Welding leads get coiled and hung on the side of the cart. Each coil weighs up to 9 kg, and its bundle is about 50 mm thick. Design what it hangs on.

There is one 9.5 mm square hole for it in the 2 mm side panel, for an M8 bolt with its nut inside the cart. It must not swing round when a lead is pulled sideways, and a coil should stay on while the cart rolls over hoses. Leads are dragged across it daily, so it must not cut them. It may stand up to 170 mm out from the panel. Four a cart, 4,000 a year.

A strip of 4 mm mild steel, 24 mm wide, bent to a J does this in one piece. It is laser cut, folded at a 4 mm inside radius, then tumbled and powder coated, so that no sharp edge meets a lead.

The strip runs out from the panel and turns up, leaving 58 mm for the bundle. The upright ends about 100 mm above the bolt, and its tip flares outward so a coil slides on easily and doesn't bounce off.

Worst case, 90 N hangs right against the upright, 56 mm from the middle of the tab. The weakest section is through the bolt hole, 15 x 4 mm with a modulus of 40 mm³, so 126 MPa against a yield of 235.

The hole is 9 mm square. A carriage bolt with a 5 mm neck fills the hook and reaches 1 mm into the panel's square hole, so a single bolt also stops it turning.

The model, in CadQuery:

```python
"""Cable hook."""

import math

import cadquery as cq

edge_r = 4
keyed_hole = 9  # closer on the neck, where one bolt alone holds a fitting
fitting_t, fitting_r = 4, 4  # thickness and inside radius of the hook
hook_w, hook_tab, hook_step, hook_reach, hook_h, hook_flare = 24, 20, 19, 60, 87, 12

half_t = fitting_t / 2
miter = half_t * math.tan(math.radians(22.5))  # shift of the corners where the flare begins
tip = half_t * math.sqrt(0.5)

# corners of the bends, as (y, z)
upper = [
    (0, hook_step + half_t),
    (hook_reach - half_t, hook_step + half_t),
    (hook_reach - half_t, hook_h + miter),
]
lower = [
    (fitting_t, hook_step - half_t),
    (hook_reach + half_t, hook_step - half_t),
    (hook_reach + half_t, hook_h - miter),
]
outside = [upper[0], lower[1], upper[2]]
inside = [lower[0], upper[1], lower[2]]

hook = (
    cq.Workplane("YZ")
    .polyline(
        [(0, -hook_tab)]
        + upper
        + [
            (hook_reach + hook_flare - tip, hook_h + hook_flare + tip),
            (hook_reach + hook_flare + tip, hook_h + hook_flare - tip),
        ]
        + lower[::-1]
        + [(fitting_t, -hook_tab)]
    )
    .close()
    .extrude(hook_w / 2, both=True)
)

for radius, corners in ((fitting_r, inside), (fitting_r + fitting_t, outside)):
    for y, z in corners:
        hook = (
            hook.edges("|X")
            .edges(cq.selectors.NearestToPointSelector((0, y, z)))
            .fillet(radius)
        )

# round the corners of both ends
hook = hook.faces("<Z or >Z").edges("not |X").fillet(edge_r)

hook = hook.cut(cq.Workplane("XZ").rect(keyed_hole, keyed_hole).extrude(-fitting_t))

result = hook
```
